Left outer shell of a survey aircraft's body. Datum: y aft from the nose, z up from the ground, x left from the centre plane.
- Meets the right shell on the centre plane, along belly and back. Both are glued on inner straps 16 wide behind the seam, and 2 mm countersunk screws enter the back's seam at y = 217 and 581.
- Glued over inner frames at y = 14.5, 180, 253, 396, 478, 546, 620 and 674. The last two hold the tail's spigot.
- Encloses a battery 76 wide, y 70 to 254, z 121 to 189, and ends at a 30 mm flange at y = 690, z = 200.
- The wing closes the back from y = 254 to 544. A hatch closes the nose above z = 181, back to y = 160.
- Passes: probe 6 mm at z = 143; latch boss 8 mm at x = 27, y = 170; pressure port 5 mm at y = 190, z = 170; lens view 52 mm at y = 316; leg beams 76 x 20 at y = 232 and 478; speed controller 31 wide, y 399 to 466; air scoop 37 x 30 from y = 182; cooling air out at the rear flank.
- Tail of 0.8 kg, centred at y = 1090, at 3 g.
- Sun, gravel, rough handling. 200 a year.

The shell is large, thin and doubly curved, and 200 a year don't justify a closed mould of this size. I vacuum-form it in ABS over a one-sided tool. Split on the centre plane, the section only gets lower toward the flank, so it lifts off without undercuts.

The wall is 1.2 mm. Behind the wing the shell itself carries the tail: 0.8 kg at 3 g is 24 N, and at y = 600 that makes 24 x 0.49 = 11.8 N m. The closed section there is 92 x 71 mm with a modulus of about 5,800 mm³, so the stress is 2 MPa. It peaks a little further aft, between the two frames that hold the tail's spigot. The shell's moment is 24 x 0.47 = 11.3 N m at y = 620 and falls to nothing at y = 674, which leaves 11.3 x 34 / 54 = 7.1 N m at y = 640. The section there is 58 x 42 mm with a modulus of about 2,100 mm³, so the stress is 3.4 MPa; ABS yields near 40 MPa. Handling, not flight, is what the wall has to stand. Bare ABS turns brittle in the sun, so the shell is painted grey.

The large openings are routed after forming, from the side and from below; small holes are drilled. Small parts get clearance: 7 mm for the probe, 10 mm for the latch boss. A 6 x 24 mm upright slot at y = 497 lets the cooling air out. The edge stops 0.08 mm short of the centre plane, which leaves half the glue line.

The model, in build123d:

```python
"""Pod left."""

import functools
import math
from bisect import bisect
from build123d import *

PLY = 3  # birch plywood of frames, decks and ribs
PLAY = 0.2  # round a tab, tube or plug that is glued in
SEAM = 0.6  # gap round the hatch and between panels
SPLIT = 0.08  # half the glue line where two skins meet edge to edge
SKIN_HOLE = 2.9
SKIN_SINK = 4.05
POD_WALL = 1.2
POD_ROWS = [  # y, half width, belly, back, fullness of the section
    (1, 6, 137, 149, 2), (10, 19, 127, 164, 2), (30, 32, 116, 186, 2.2), (65, 48, 105, 210, 2.4), (120, 62, 96, 229, 2.7),
    (180, 71, 91, 236, 2.9), (230, 74, 90, 236, 2.9), (340, 74, 90, 233, 2.9), (440, 74, 90, 232, 2.9), (490, 71, 90, 232, 2.9),
    (525, 65, 101, 231, 2.8), (560, 59, 120, 229, 2.7), (600, 46, 155, 226, 2.5), (640, 29, 180, 222, 2.3), (690, 15.5, 184.5, 215.5, 2)]
POD_FRONT, POD_END = POD_ROWS[0][0], POD_ROWS[-1][0]
BELLY_Z = 90
NOSE_Z = 143
NOSE_HOLE = 7
HATCH_Z, HATCH_END, HATCH_R = 181, 160, 25
VENT_Y, VENT_Z, VENT_W, VENT_H = 497, 139, 6, 24
SCOOP_Y = 181.6
INLET = (37, 30)
STATIC_Y, STATIC_Z, STATIC_D = 190, 170, 5
CROWN_SCREW_Y = 217
BACK_SCREW_Y = 581
LATCH_X = 27
LATCH_Y = 170
LATCH_GAP = 0.8
LATCH_HOLE = 10
CAMERA_Y = 316
CAMERA_WINDOW = 52
WING_FRAME_Y = 253
LEG_FRAME_Y = 478
REAR_FRAME_Y = 546
ESC = (67, 31, 12)
ESC_Y = 432.5
LEG_Y = (232, LEG_FRAME_Y)
BEAM = (76, 20, 8)
WING_Y, WING_Z, INCIDENCE = 302, 207, 2  # leading edge
CHORD, THICK, LIFT = 240, 28, 3  # LIFT: height of the camber line at the hinge
FAIRING_X, FAIRING_TIP_X, FAIRING_REACH, FAIRING_DEPTH = 118, 67, 47, 70
FLAP, HINGE_H, EDGE_H = 30, 4.5, 0.7  # hinge to trailing edge; half thickness at the hinge and at the edge


def smooth(xs, ys):
    """A curve through the points that never overshoots them."""
    rates = [(b - a) / (q - p) for p, q, a, b in zip(xs, xs[1:], ys, ys[1:])]
    slopes = [rates[0], *(2 * a * b / (a + b) if a * b > 0 else 0 for a, b in zip(rates, rates[1:])), rates[-1]]

    def curve(x):
        k = min(max(bisect(xs, x) - 1, 0), len(rates) - 1)
        h = xs[k + 1] - xs[k]
        t = (x - xs[k]) / h
        return (1 + 2 * t) * (1 - t) ** 2 * ys[k] + t * (1 - t) ** 2 * h * slopes[k] + t * t * (3 - 2 * t) * ys[k + 1] + t * t * (t - 1) * h * slopes[k + 1]
    return curve


def steps(a, b, count):
    return [a + (b - a) * k / count for k in range(count + 1)]


def spline(points):
    return Edge.make_spline([Vector(p) for p in points], parameters=list(range(len(points))))


def band(first, second):
    """The closed outline between two curves that run the same way."""
    a, b = spline(first), spline(second[::-1])
    return Wire([a, Edge.make_line(a @ 1, b @ 0), b, Edge.make_line(b @ 1, a @ 0)])


POD_CURVES = [smooth([math.sqrt(r[0]) for r in POD_ROWS], [r[i] for r in POD_ROWS]) for i in range(1, 5)]
POD_STATIONS = [t * t for t in steps(math.sqrt(POD_FRONT), 10, 18)] + steps(100, POD_END, 45)[1:]


@functools.cache
def pod_at(y, inset=0.0):
    """Half width, middle height, half height and fullness of the pod's section, so far inside the skin."""
    here, fore, aft = ([curve(math.sqrt(v)) for curve in POD_CURVES] for v in (y, y - 0.2, y + 0.2))
    w, low, high = (here[i] + way * inset * math.hypot(1, (aft[i] - fore[i]) / 0.4) for i, way in enumerate((-1, 1, -1)))
    return w, (low + high) / 2, (high - low) / 2, here[3]


def pod_arc(y, inset, start, end, count):
    """Points of the section, from one angle over the horizontal to the other."""
    w, mid, h, n = pod_at(y, inset)
    ways = [(math.cos(math.radians(a)), math.sin(math.radians(a))) for a in steps(start, end, count)]
    return [(w * c * (r := (abs(c) ** n + abs(s) ** n) ** (-1 / n)), y, mid + h * s * r) for c, s in ways]


def pod_x(y, z, inset=0.0):
    w, mid, h, n = pod_at(y, inset)
    return w * max(1 - abs((z - mid) / h) ** n, 0) ** (1 / n)


def pod_z(x, y, side=1, inset=0.0):
    """Height of the back (side 1) or the belly (-1). Beyond the flank it runs on along its tangent."""
    w, mid, h, n = pod_at(y, inset)
    u = min(abs(x) / w, 0.96)
    rise = (1 - u ** n) ** (1 / n)
    return mid + side * h * (rise - (abs(x) / w - u) * (u / rise) ** (n - 1))


def foil(chord, thick, lift, side, inset=0.0):
    """Upper (side 1) or lower (-1) curve of a four-digit aerofoil that ends in the wedge which all control surfaces share."""
    fore = chord - FLAP

    def naca(u):
        return 5 * thick * (0.2969 * math.sqrt(u) - 0.126 * u - 0.3516 * u ** 2 + 0.2843 * u ** 3 - 0.1015 * u ** 4)

    def height(s):
        if s >= fore:
            return (lift + side * (HINGE_H - EDGE_H)) * (chord - s) / FLAP + side * EDGE_H
        return lift * s * (chord - s) / (fore * FLAP) + side * (naca(s / chord) + (HINGE_H - naca(fore / chord)) * (s / fore) ** 3)

    points = [(inset, 0)]
    for s in [fore * u * u for u in steps(0, 1, 16)[1:]] + [chord - FLAP / 2, chord]:
        slope = (height(s + 0.01) - height(s - 0.01)) / 0.02
        shift = side * inset / math.hypot(1, slope)
        points.append((s + shift * slope * (s < fore), height(s) - shift))
    return points


def height_on(points, y):
    return smooth([p[0] for p in points], [p[1] for p in points])(y)


WING_PLACE = Pos(0, WING_Y, WING_Z) * Rot(-INCIDENCE, 0, 0)


def in_wing(y, z):
    """A point of the aircraft's side view in the wing's own frame."""
    p = (WING_PLACE.inverse() * Pos(0, y, z)).position
    return p.Y, p.Z


def fairing_y(x):
    """The leading edge, which sweeps forward into the pod."""
    u = max(FAIRING_X - abs(x), 0) / (FAIRING_X - FAIRING_TIP_X)
    return -FAIRING_REACH * (u * u if u < 1 else 1 + 0.3 * math.tanh((u - 1) / 0.15))


def centre_section(x, side, inset=0.0):
    """One curve (y, z) of the centre wing. Its upper skin rises over the pod's back and blends into it."""
    nose = fairing_y(x) + inset * math.hypot(1, fairing_y(x + 0.5) - fairing_y(x - 0.5))
    coarse = foil(CHORD, THICK, LIFT, side, inset)
    points = []
    for s, z in coarse:
        y = s if s > FAIRING_DEPTH else nose + (s - inset) * (FAIRING_DEPTH - nose) / (FAIRING_DEPTH - inset)
        if side > 0:
            back = in_wing(WING_Y + y, pod_z(x, WING_Y + y, 1, inset))[1]
            blend = 0.01 + 14 * min(max((y - max(nose, -FAIRING_REACH)) / 30, 0), 1) * min(max((200 - y) / 130, 0.25), 1)
            z = max(z, back) + max(blend - abs(z - back), 0) ** 2 / (4 * blend)
        points.append((y, z))
    return points


SADDLE_FRONT, SADDLE_END = WING_FRAME_Y + PLY / 2, REAR_FRAME_Y - PLY / 2 - 1


def hatch_outline(grow):
    """The hatch as seen from the side."""
    with BuildSketch() as outline:
        with Locations((HATCH_END + grow, HATCH_Z - grow)):
            RectangleRounded(200, 120, HATCH_R + grow, align=(Align.MAX, Align.MIN))
    return outline.sketch


def wing_seat():
    """The pod's edge under the wing, as points (y, z)."""
    points = []
    for y in [SADDLE_FRONT + (SADDLE_END - SADDLE_FRONT) * u * u for u in steps(0, 1, 16)]:
        z = WING_Z - 4
        for _ in range(4):
            s = max(y - WING_Y + 1.5, -FAIRING_REACH + 2)
            under = centre_section(pod_x(y, z, POD_WALL + 1), -1)
            z = WING_Z - s * math.tan(math.radians(INCIDENCE)) + height_on(under, min(max(s, under[1][0]), CHORD)) - 0.9
        points.append((y, z))
    return points


def saddle_outline():
    """The cut in the pod's back that the centre wing fills."""
    seat = wing_seat()
    with BuildSketch() as outline:
        with BuildLine():
            Spline(seat)
            Polyline(seat[-1], (SADDLE_END, 260), (SADDLE_FRONT, 260), seat[0])
        make_face()
        fillet(outline.vertices().sort_by(Axis.Y)[:2], 2)
    return outline.sketch


def vent_outline():
    with BuildSketch() as outline:
        with Locations((VENT_Y, VENT_Z)):
            SlotOverall(VENT_H, VENT_W, rotation=90)
    return outline.sketch


def belly_outlines():
    """Air inlet and windows for the front beam, the camera, and the speed controller with the rear beam, as seen from above."""
    with BuildSketch() as outline:
        with Locations((0, SCOOP_Y + INLET[1] / 2)):
            RectangleRounded(INLET[0] + SEAM, INLET[1] + SEAM, 2.3)
        with Locations(*[(0, y) for y in LEG_Y]):
            RectangleRounded(BEAM[0] + 3, BEAM[1] + 2, 2)
        with Locations((0, CAMERA_Y)):
            Circle(CAMERA_WINDOW / 2)
        with Locations((0, ESC_Y - ESC[0] / 2 - 0.5)):
            RectangleRounded(ESC[1] + 1, ESC[0] + 8, 3, align=(Align.CENTER, Align.MIN))
    return outline.sketch


def on_back(x, y, over=0.0):
    """On the pod's back and square to it."""
    normal = Vector(pod_z(x - 0.5, y) - pod_z(x + 0.5, y), pod_z(x, y - 0.5) - pod_z(x, y + 0.5), 1).normalized()
    return Location(Plane(Vector(x, y, pod_z(x, y)) + normal * over, x_dir=Vector(0, 1, 0).cross(normal), z_dir=normal))


def latch_place(side):
    """Just over the pod's back, on the left (1) or the right (-1)."""
    return on_back(side * LATCH_X, LATCH_Y, LATCH_GAP)


def static_place(side):
    """On the pod's flank and square to it."""
    y, z = STATIC_Y, STATIC_Z
    normal = Vector(side, pod_x(y - 0.5, z) - pod_x(y + 0.5, z), pod_x(y, z - 0.5) - pod_x(y, z + 0.5))
    return Location(Plane((side * pod_x(y, z), y, z), z_dir=normal))


def skin_sink():
    """Hole and countersink of a skin screw. The cone runs out over the curved skin."""
    with BuildPart() as cutter:
        with BuildSketch(Plane.YZ):
            Polygon((0, -5), (SKIN_HOLE / 2, -5), (SKIN_HOLE / 2, (SKIN_HOLE - SKIN_SINK) / 2), (SKIN_SINK / 2 + 1, 1), (0, 1), align=None)
        revolve(axis=Axis.Z)
    return cutter.part


@functools.cache
def make_pod_left():
    with BuildPart() as half:
        add(Solid.make_loft([band(pod_arc(y, 0, -90, 90, 18), pod_arc(y, POD_WALL, -90, 90, 18)) for y in POD_STATIONS]))
        split(bisect_by=Plane.YZ.offset(SPLIT))
        with BuildSketch(Plane.YZ):
            add([hatch_outline(SEAM / 2), saddle_outline(), vent_outline()])
        extrude(amount=100, both=True, mode=Mode.SUBTRACT)
        with BuildSketch(Plane.XY.offset(BELLY_Z - 5)):
            add(belly_outlines())
        extrude(amount=20, mode=Mode.SUBTRACT)
        with Locations(latch_place(1)):
            Hole(LATCH_HOLE / 2, 5)
        with Locations(static_place(1)):
            Hole((STATIC_D + PLAY) / 2, 5)
        with Locations(on_back(0, CROWN_SCREW_Y), on_back(0, BACK_SCREW_Y)):
            add(skin_sink(), mode=Mode.SUBTRACT)
        with Locations((0, POD_FRONT, NOSE_Z)):
            Cylinder(NOSE_HOLE / 2, 10, rotation=(90, 0, 0), mode=Mode.SUBTRACT)
    return half.part


result = make_pod_left()
```
